- Finishes the top of a robot's column, and holds a snap-on light ring. Heights are from the column's top face.
- Column: 92 mm outside, 66 mm opening. Four M2.5 threads on a 73 mm circle. An O-ring of 78 mm bore and 1.5 mm cord lies in its face.
- Circuit board: 79.4 mm across and 1.6 mm thick, on the same four screws, underside at 2 mm.
- Light ring: 84 mm skirt, lower edge at 3 mm on a foam gasket 1.5 mm thick, squeezed to 1 mm. Four barbs, 6 mm wide and at 45° to the column's front, reach 42.5 mm radius; their backs slope at 45°.
- The ring must come off for service without damage.
- Splash water must not stand in the joint or get inside.
- Seen and touched by people.
- 1,000 a year.

The visible rim and the snap fit both call for a moulded part. PC-ABS is tough enough for repeated snapping.

The cap is a flat ring with a raised rim. Its floor is 2 mm thick and lies between column and board, so four screws hold all three. The rim rises to 7 mm round a seat of 84.2 mm and is rounded outside.

Barbs need undercuts, and these normally need slides in the mould. Here four windows run down through the floor, so the core forms them from below. They start at 41.8 mm radius, outside both the O-ring and the gasket, and open no way to the inside. Their roofs slope at 45° like the barbs, so the ring lets go when it is prised.

A notch 4 mm wide at the back of the rim admits a blade, and lets water run out from above the floor. The windows lie deeper, and the column closes them below: with the notch alone, each would hold water 2 mm deep, which the brief forbids. So a groove in the cap's underside, 3 mm wide and 1 mm deep, leads from each window straight out to the edge. The core forms these too.

The part in CadQuery (millimetres):

```python
"""Top cap."""

import cadquery as cq

COLUMN_R = 46
COLUMN_LEDGE = (33, 5)  # inner radius and thickness
CLEAR = {2.5: 2.9, 3: 3.4, 4: 4.5, 5: 5.5, 6: 6.6}
CAP_FLOOR, CAP_RIM, CAP_H = 2, 4, 7
LIGHT_R = (32, 42)
BARB_OUT, BARB_WIDTH, BARB_LAND = 0.5, 6, 0.6  # four hold the light ring in the cap; their backs slope at 45 degrees
PRY_NOTCH = 4  # in the back of the cap's rim: a blade gets under the light ring, and water gets out
DRAIN = (3, 1)  # width and depth of the grooves under the cap that let water out of the barbs' windows
GASKET_FITTED = 1  # under the light ring's skirt
SKIRT_Z = CAP_FLOOR + GASKET_FITTED
LIGHT_SCREW_R = 36.5


def spaced(count, first=0):
    return [first + 360 * k / count for k in range(count)]


def barb_window():
    """The window in the cap that a barb of the light ring springs into, on +x."""
    root, tip = LIGHT_R[1] - 0.15, LIGHT_R[1] + BARB_OUT + 0.25
    ridge = SKIRT_Z + BARB_LAND + LIGHT_R[1] + BARB_OUT  # radius plus height, all along the back
    block = (
        cq.Workplane("XY")
        .center(LIGHT_R[1], 0)
        .rect(BARB_WIDTH, BARB_WIDTH + 1)
        .extrude(CAP_H, taper=1)
    )
    return (
        cq.Workplane("XZ")
        .polyline([(root - 0.05, 0), (tip + 0.05, 0), (tip, ridge - tip), (root, ridge - root)])
        .close()
        .extrude(BARB_WIDTH, both=True)
        .intersect(block)
    )


seat = LIGHT_R[1] + 0.1
cap = (
    cq.Workplane("XZ")
    .polyline([
        (COLUMN_LEDGE[0], 0), (COLUMN_R - 1.2, 0), (COLUMN_R, 1), (COLUMN_R - 0.1, CAP_RIM),
        (seat + 1.2, CAP_H), (seat + 0.5, CAP_H), (seat + 0.05, CAP_H - 1),
        (seat, CAP_FLOOR), (COLUMN_LEDGE[0], CAP_FLOOR),
    ])
    .close()
    .revolve(360, (0, 0, 0), (0, 1, 0))
)
cap = (
    cap.edges("%CIRCLE")
    .filter(lambda e: abs(e.Center().z - CAP_RIM) < 0.1)
    .fillet(4)
)

window = barb_window()
for angle in spaced(4, 45):
    cap = cap.cut(window.rotate((0, 0, 0), (0, 0, 1), angle))

# drains, from the windows out past the edge
drains = (
    cq.Workplane("XY")
    .polarArray(LIGHT_R[1], 45, 360, 4)
    .rect(COLUMN_R + 1 - LIGHT_R[1], DRAIN[0], centered=(False, True))
    .extrude(DRAIN[1], taper=1)
)
pry_notch = (
    cq.Workplane("XY", origin=(-COLUMN_R, 0, CAP_FLOOR))
    .rect(3 * PRY_NOTCH, PRY_NOTCH)
    .extrude(CAP_H, taper=-2)
)
light_screws = (
    cq.Workplane("XY")
    .polarArray(LIGHT_SCREW_R, 45, 360, 4)
    .circle(CLEAR[2.5] / 2)
    .extrude(CAP_FLOOR)
)

result = cap.cut(drains).cut(pry_notch).cut(light_screws)
```
